Each spraying drone carries two plates with its ratings and warnings on the back of its tail, one left and one right. They have to stay readable through years of sun, fertiliser and hosing down.

- Mounting: four 2.9 mm tapping screws into a flat plastic panel, on a rectangle 50 mm wide and 84 mm high. The heads are 5.5 mm across.
- Flat room, measured from the middle of the screws: 36 mm towards the drone's middle, 40 mm outward, 60 mm down and 53 mm up.
- One plate must fit both sides.
- It carries no load, but hands and straps brush over it, so no sharp corners.
- Quantity: 10,000 a year.

This is a flat sheet that must not rust or fade, so I use 5052-H32 aluminium, 1 mm thick and painted. The alloy resists fertiliser and wash water well.

The plate is 62 x 96 mm. That leaves 6 mm from each screw's centre to the edges, so a 5.5 mm head sits fully on metal with about 3 mm to spare. It also stays inside the flat room on every side. The outline and holes are symmetrical, so the same plate fits left and right.

The holes are 3.2 mm, which gives the 2.9 mm screws a little play for the moulded panel's tolerance. Corners have a 3 mm radius so that they do not catch hands or straps.

At 10,000 a year a compound die pays. It pierces the holes and blanks the outline in one stroke, so the holes always sit true to the edge. Tumbling takes off the burr before painting.

Paint alone would leave the plate blank, and neither it nor the alloy keeps text readable. So the ratings and warnings are screen-printed on the paint in a UV-resistant two-part ink, then sealed under a clear, UV-stable two-part polyurethane coat against sun, fertiliser and hosing down. The text keeps to the 78 mm between the upper and lower screw heads, so no head covers it. It is the same on both sides, so one plate still serves for left and right. The program draws only the sheet, so the artwork with the ratings and warnings is still to be drawn before the plate is made.

The part in CadQuery (millimetres):

```python
"""Rating plate. The ratings and warnings are printed on its upper face, under a clear coat."""

import cadquery as cq

PLATE_W = 62
PLATE_H = 96
PLATE_T = 1
PLATE_SCREWS = [(x, y) for x in (-25, 25) for y in (-42, 42)]
PLATE_R, PLATE_HOLE = 3, 3.2

plate = (
    cq.Workplane("XY")
    .rect(PLATE_W, PLATE_H)
    .extrude(PLATE_T)
    .edges("|Z")
    .fillet(PLATE_R)
    .cut(
        cq.Workplane("XY")
        .pushPoints(PLATE_SCREWS)
        .circle(PLATE_HOLE / 2)
        .extrude(PLATE_T)
    )
)

result = plate
```
